One part at each end of a gel tank carries two sprung clamps, centres the glass and gives a grip. In mm: x outward from the tank's end, y from its middle, h from its underside.

- Mounting bosses, diameter 17: x 7, h 24 and 77. Screwed fittings have heads of diameter 14.
- Clamp pins, diameter 3, upright: x -4, y ±45.5. Clamps are 45 high inside, centred at h 90. They open 20 degrees, lift 2 and must stay open; their ribs are 5 apart.
- Spring pairs: x 7, y ±32, h 81 and 99; 47 N, 12.2 from the pin.
- Thumb: 100 N, 17.7 from the pin.
- Lid legs, 3.8 x 10: x 1.6, y ±37, to h 17.
- Glass edge: x -11, play 0.8.
- Covers rest at h 42 and turn on studs at y ±67.5, h 37. At x 0.3 to 3.3, their ears reach 6.5 in from the stud, and their curved locking arms (sickles), 19 to 30 from it, swing up through the housing.
- Lid slot for a thumb tab: x 6.4 to 14.6, y ±15.5.
- Buffer splashes, 4 to 45 °C.
- 4,000 a year.

So many interfaces in one part call for injection moulding. Polycarbonate is tough enough for the clamp loads. The back is hollow behind a 3 mm face, with tie ribs, and slides form the spring pockets and pin holes.

The fitting heads clamp 2 mm webs onto the bosses, so no other screws are needed.

Each clamp turns on two lugs, about 4.4 mm thick. They measure 42.8 mm over their outer faces inside the 45 mm clamp, which allows the 2 mm lift and then stops it. Five teeth at 5 mm pitch meet the lifted clamp's ribs and hold it open.

Horns on the lugs stop the clamp about 7.9 mm from the pin, at the outer edge of the slot for the lid's leg. A 100 N thumb loads them with (100 x 17.7 - 47 x 12.2) / 7.9 = 151 N, shared by two.

The shoulders at 42 mm carry the covers. Above them the body narrows to 63 mm to make room for clamps and springs. Ribbed pads screen the springs from fingers, and a 30 mm wide strip rises through the lid as the thumb tab.

CAD program (CadQuery, mm):

```python
"""End housing."""

from math import radians, tan
import cadquery as cq

DRAFT, LEAN = 1, 0.6  # the glass leans inward with the core's draft
WALL, THIN, RIB = 3, 2.5, 1.8
PLAY = 0.3
SIDES = (1, -1)
TANK_X = 180
PORT_HS = (24, 77)
BOSS_L = 7
STUD_W = 67.5
STUD_H = 37
GLASS_X = 169
GLASS_PLAY = 0.8
HOUSE_T, STRIP_T, STRIP_W, TAB_H = 9, 14, 15, 147
SKIRT_W, SKIRT_H, SHOULDER_H, NECK_W, NECK_H = 62.5, 1.5, 42, 31.5, 115
TIE_HS = (58, 65, 89, 94.5, 100, 105.5)
GRIP_T, GRIP_IN, GRIP_OUT, GRIP_WIDTH, GRIP_PITCH, GRIP_COUNT = 13, 19, 41.5, 18, 4.4, 9
RAMP_WIDTH, RAMP_HIGH = 4, 7.5
PIVOT_X = 176
PIVOT_W = 45.5
PIVOT_H = 90
PIN_HOLE = 3.2
CLAMP_HELD = 16
CLAMP_LIFT = 2
PADDLE_HIGH = 50
BACK = -3.5
BAR_IN = -24
BAR_PITCH = 5
LUG_R, LUG_T, HORN, HORN_RISE = 4.1, 4.3, 10, 3.15
CATCHES = 5
CATCH_OUT = -3
CATCH_BACK = -11.5
TOOTH_W = 36.7
TOOTH_WIDTH = 3
SPRING_ARM, SPRING_ZS, SEAT_W, STUB_D, STUB_L = 11, (9, -9), 32, 4.4, 2
POST_H, LUG_H = 53, PIVOT_H + CLAMP_LIFT / 2
LUG_OUT = (PADDLE_HIGH - CLAMP_LIFT) / 2 - THIN - 0.1
EAR_BACK = 6.5
SICKLE_IN = 19
DECK_H = 134.5
LEG_X = 181.6
LEG_IN = 32.2
LEG_SLOT = 4
PORT_D = 14
PORT_HEAD = 5
LAND_D = 11


def slope(angle):
    return tan(radians(angle))


def behind(x):
    """An upright workplane at x that looks back, along -x."""
    return cq.Workplane(cq.Plane(origin=(x, 0, 0), xDir=(0, -1, 0), normal=(-1, 0, 0)))


def housing_outline(x, inset=0):
    skirt, neck = SKIRT_W - inset, NECK_W - inset
    low, shoulder, top = SKIRT_H + inset, SHOULDER_H - inset, NECK_H - inset
    corner, outer, inner = 4 - inset, 8 - inset, 10 + inset
    return (
        cq.Workplane("YZ", origin=(x, 0, 0))
        .moveTo(corner - skirt, low)
        .hLineTo(skirt - corner)
        .tangentArcPoint((corner, corner))
        .vLineTo(shoulder - outer)
        .tangentArcPoint((-outer, outer))
        .hLineTo(neck + inner)
        .tangentArcPoint((-inner, inner))
        .vLineTo(top - corner)
        .tangentArcPoint((-corner, corner))
        .hLineTo(corner - neck)
        .tangentArcPoint((-corner, -corner))
        .vLineTo(shoulder + inner)
        .tangentArcPoint((-inner, -inner))
        .hLineTo(outer - skirt)
        .tangentArcPoint((-outer, -outer))
        .vLineTo(low + corner)
        .tangentArcPoint((corner, -corner))
        .close()
        .val()
    )


def strip_outline(x, inset=0):
    low = PORT_HS[0] - STRIP_W
    return (
        cq.Workplane("YZ", origin=(x, 0, (low + TAB_H) / 2))
        .slot2D(TAB_H - low - 2 * inset, 2 * (STRIP_W - inset), 90)
        .val()
    )


def drafted(outline, x, length, inset=0):
    """A block that rises from an outline at x and narrows with the draft."""
    ends = [outline(x, inset), outline(x + length, inset + length * slope(DRAFT))]
    return cq.Workplane(obj=cq.Solid.makeLoft(ends, True))


def housing_hollow():
    """The room behind the end housing, less its tie ribs and the cups round the ports."""
    deep = STRIP_T - WALL
    lean = deep * slope(DRAFT)
    hollow = drafted(housing_outline, 0, HOUSE_T - WALL, WALL).faces(">X").edges().fillet(0.7)
    bridge = (
        cq.Workplane("XZ")
        .polyline([(0, NECK_H - WALL), (0, NECK_H), (deep, NECK_H + lean), (deep, NECK_H - WALL - lean)])
        .close()
        .extrude(STRIP_W, both=True)
    )
    strip = drafted(strip_outline, 0, deep, THIN).cut(bridge)
    grips = (
        cq.Workplane("YZ", origin=(0, 0, LUG_H))
        .pushPoints([(k * (GRIP_IN + NECK_W) / 2, 0) for k in SIDES])
        .rect(NECK_W - GRIP_IN - 2 * WALL, 2 * (LUG_OUT - WALL))
        .extrude(GRIP_T - WALL, taper=DRAFT)
    )
    ties = (
        behind(deep)
        .pushPoints([(0, h) for h in TIE_HS])
        .rect(2 * NECK_W, RIB)
        .extrude(deep - PLAY, taper=LEAN)
    )
    cups = (
        behind(deep)
        .pushPoints([(0, h) for h in PORT_HS])
        .circle(PORT_D / 2 + THIN)
        .extrude(deep - BOSS_L, taper=DRAFT)
    )
    return hollow.union(strip).union(grips).cut(ties).cut(cups)


def spring_pocket():
    """The room between the hinge lugs, on whose floor the springs stand, and the flared slot through them for the lid's leg."""
    x, inner, top = PIVOT_X - TANK_X, LUG_OUT - LUG_T, LUG_OUT + 0.5
    half = LEG_SLOT / 2 + (SKIRT_W - SEAT_W) * slope(LEAN)
    leg = cq.Workplane("XZ", origin=(LEG_X - TANK_X, SKIRT_W, LUG_H))
    pocket = leg.rect(2 * half, 2 * top).extrude(SKIRT_W - SEAT_W, taper=LEAN)
    flare = (
        cq.Workplane("XZ", origin=(LEG_X - TANK_X, SKIRT_W, LUG_H))
        .polyline([(half - 1, top - 5.25), (half + 2, top), (-half - 0.8, top), (1.3 - half, top - 5.25)])
        .close()
        .extrude(SKIRT_W - SEAT_W, taper=LEAN)
    )
    pocket = pocket.union(flare)
    for x0, x1, floor in ((x - 0.4, GRIP_T + 1, GRIP_OUT), (x - 0.4, GRIP_T - 1.4, NECK_W + 7), (x + 2.2, GRIP_T - 1.4, SEAT_W)):
        room = (
            cq.Workplane("XZ", origin=((x0 + x1) / 2, SKIRT_W, LUG_H))
            .rect(x1 - x0, 2 * inner)
            .extrude(SKIRT_W - floor, taper=LEAN)
        )
        pocket = pocket.union(room)
    return pocket


def cover_ways():
    """Ways through the housing's shoulders for the lid's legs and the covers' sickles, and room for the covers' ears."""
    inner, outer = LEG_IN + PLAY, STUD_W - SICKLE_IN + 1.5
    ways = (
        cq.Workplane("YZ")
        .pushPoints([(k * (inner + outer) / 2, (STUD_H + POST_H - 1) / 2) for k in SIDES])
        .rect(outer - inner, POST_H - 1 - STUD_H)
        .extrude(WALL + 0.8, taper=DRAFT)
    )
    ears = (
        cq.Workplane("YZ")
        .pushPoints([(k * STUD_W, STUD_H) for k in SIDES])
        .circle(EAR_BACK + 0.5)
        .extrude(WALL + 0.8, taper=DRAFT)
    )
    return ways.union(ears)


def hinge_lugs():
    """Two lugs whose horns stop the open paddle, between a post that stops the empty clamp and the grip pad that screens the springs."""
    x, root, guide, inner = PIVOT_X - TANK_X, NECK_W - WALL, GLASS_X + GLASS_PLAY - TANK_X, LUG_OUT - LUG_T
    post, top = x - 1, LUG_H + LUG_OUT - 1
    lugs = (
        cq.Workplane("XY", origin=(0, 0, LUG_H))
        .polyline([
            (x - 2, root + 1), (HOUSE_T - 2, root + 1), (HOUSE_T - 2, GRIP_IN - 0.5), (GRIP_T - 1, GRIP_IN),
            (GRIP_T, GRIP_IN + 1), (GRIP_T, GRIP_OUT - 1), (HOUSE_T, PIVOT_W - 3),
            (x + HORN, PIVOT_W + HORN_RISE), (x, PIVOT_W + HORN_RISE + HORN * slope(DRAFT)),
            (x - LUG_R + 0.5, PIVOT_W), (x - 2, NECK_W + 7),
        ])
        .close()
        .extrude(LUG_OUT + 1, both=True)
    )
    pivot = cq.Workplane("XY", origin=(x, PIVOT_W, LUG_H)).circle(LUG_R).extrude(LUG_OUT + 1, both=True)
    pin = cq.Workplane("XY", origin=(x, PIVOT_W, LUG_H)).circle(PIN_HOLE / 2).extrude(LUG_OUT + 1, both=True)
    lugs = lugs.union(pivot).cut(pin)

    # draft both ways from the pivot
    tip = LUG_OUT - 2 * HORN * slope(LEAN)
    envelope = (
        cq.Workplane("XZ", origin=(x, 0, LUG_H))
        .polyline([(-2 * HORN, -tip), (0, -LUG_OUT), (2 * HORN, -tip), (2 * HORN, tip), (0, LUG_OUT), (-2 * HORN, tip)])
        .close()
        .extrude(-SKIRT_W)
    )
    gap = (
        cq.Workplane("YZ", origin=(x - LUG_R - 1, (root + SKIRT_W) / 2, LUG_H))
        .rect(SKIRT_W - root, 2 * inner)
        .extrude(LUG_R + 1, taper=DRAFT)
    )
    lugs = lugs.intersect(envelope).cut(gap)

    # the post, on a wing whose ramp centres the glass
    wing = (
        cq.Workplane("XY", origin=(0, 0, POST_H))
        .polyline([
            (guide, root + 0.2), (0, root), (1, root + 1), (1, NECK_W - 1), (0, NECK_W), (x + 2.5, NECK_W + 0.05),
            (x + 2.5, NECK_W + 7), (post, NECK_W + 7), (post, NECK_W), (guide, NECK_W - 0.1),
        ])
        .close()
        .extrude(top - POST_H)
    )
    ramp = (
        cq.Workplane("XZ")
        .polyline([(guide, top - RAMP_HIGH), (guide + RAMP_WIDTH, top), (guide, top)])
        .close()
        .extrude(-NECK_W)
    )
    lugs = lugs.union(wing).cut(ramp)

    # teeth that lie between the bar's ribs, outside the glass's edge, and meet them end on when it is open and lifted
    teeth = (
        behind(post)
        .center(-TOOTH_W, PIVOT_H + BAR_PITCH / 2)
        .rarray(1, BAR_PITCH, 1, CATCHES)
        .rect(TOOTH_WIDTH, BAR_PITCH / 2)
        .extrude(6, taper=LEAN)
    )
    bar = (
        cq.Workplane("XY")
        .center((BAR_IN + CATCH_OUT) / 2, (CATCH_BACK - 2 + BACK) / 2)
        .rect(CATCH_OUT - BAR_IN, BACK - CATCH_BACK + 2)
        .extrude(LUG_OUT, both=True)
        .rotate((0, 0, 0), (0, 0, 1), -CLAMP_HELD)
        .translate((x, PIVOT_W, PIVOT_H))
    )
    return lugs.union(teeth.cut(bar))


housing = drafted(housing_outline, 0, HOUSE_T).faces(">X").edges().fillet(1.5)

# raised strip, which ends as the thumb tab
strip = drafted(strip_outline, HOUSE_T - 2, STRIP_T - HOUSE_T + 2).faces(">X").edges().fillet(1.2)
housing = housing.union(strip)

lugs = hinge_lugs()
housing = housing.union(lugs).union(lugs.mirror("XZ"))

pocket = spring_pocket()
housing = housing.cut(housing_hollow()).cut(cover_ways()).cut(pocket).cut(pocket.mirror("XZ"))

# ribs that brace the thumb tab
braces = (
    behind(HOUSE_T - 1.5)
    .pushPoints([(k * (STRIP_W - 0.2 - RIB / 2), (POST_H + DECK_H - WALL) / 2) for k in SIDES])
    .rect(RIB, DECK_H - WALL - POST_H)
    .extrude(HOUSE_T - 1.5 - THIN, taper=LEAN)
)
housing = housing.union(braces)

# finger flute, which runs out below the upper port
flute = (
    cq.Workplane("YZ", origin=(STRIP_T, 0, (POST_H + NECK_H) / 2 + 10))
    .rect(2 * (STRIP_W - 4), NECK_H - POST_H)
    .extrude(1)
    .edges("|X")
    .fillet(3)
    .rotate((STRIP_T, 0, POST_H), (STRIP_T, 1, POST_H), -LEAN)
)
housing = housing.cut(flute)

# ribs of the carrying grips
grip_ribs = (
    cq.Workplane("YZ", origin=(GRIP_T, 0, LUG_H))
    .rarray(GRIP_IN + GRIP_OUT, GRIP_PITCH, 2, GRIP_COUNT)
    .rect(GRIP_WIDTH, RIB)
    .extrude(0.8, taper=20)
)
housing = housing.union(grip_ribs)

for k in SIDES:
    for z in SPRING_ZS:
        seat = cq.Vector(PIVOT_X + SPRING_ARM - TANK_X, k * SEAT_W, PIVOT_H + z)
        stub = cq.Solid.makeCone(STUB_D / 2, STUB_D / 2 - 0.4, STUB_L, seat, cq.Vector(0, k, 0))
        housing = housing.union(cq.Workplane(obj=stub))

for h in PORT_HS:
    head = cq.Solid.makeCone(
        PORT_D / 2 + 0.15, PORT_D / 2 + 0.25, PORT_HEAD, cq.Vector(STRIP_T - PORT_HEAD, 0, h), cq.Vector(1, 0, 0)
    )
    land = cq.Workplane("YZ", origin=(0, 0, h)).circle((LAND_D + PLAY) / 2).extrude(STRIP_T)
    housing = housing.cut(cq.Workplane(obj=head)).cut(land)

result = housing
```
